On each side of a mower's deck lift, the head of a gas spring hangs on an M10 x 90 bolt beside a moving steel channel. Each bolt needs two spacers, one either side of the spring's eye, so 1,200 a year.

Measure from the underside of the bolt's head. The channel fills 0 to 44 mm. The eye is 10 mm wide and 18 mm across, and its middle must lie at 56.5 mm, in line with the spring's lower end. The bolt is plain for the first 64 mm and threaded beyond. A lock nut closes the stack, with 0.5 mm of play on each side of the eye, which must turn freely.

The spring's body is 18 mm thick and swings past the channel's side at the lowest setting. It pushes with 400 N. The place is wet and dusty.

One size can do both jobs. Between channel and eye, the eye's middle at 56.5 mm leaves 7.5 mm, so a 7 mm spacer gives the 0.5 mm of play. It also holds the 18 mm spring body 3.5 mm off the channel; without it, the body would rub.

On the far side, the eye ends at 61.5 mm, where the bolt is still plain, and a nut can't run that far. A second 7 mm spacer moves the nut out to 69 mm, onto the thread.

The outside is 16 mm, within the eye's 18, and the bore is 10.2 mm to slip over the bolt. It is turned from free-cutting steel bar, drilled, parted off and zinc plated against the wet. Using the same piece twice means that it can't be fitted in the wrong place.

CAD program (CadQuery, mm):

```python
"""Gas spring spacer. z = 0 is its own end face, not the bolt's head: from there the two spacers stand at 44 to 51 mm and at 62 to 69 mm."""

import cadquery as cq

LEAD = 0.5  # lead-in chamfer
EYE_HOLE = 10.2
GAS_SPACER_L = 7

outside = 16
bore = EYE_HOLE
length = GAS_SPACER_L

tube = (
    cq.Workplane("XY")
    .circle(outside / 2)
    .circle(bore / 2)
    .extrude(length)
    .edges("%CIRCLE")
    .chamfer(LEAD)
)

result = tube
```
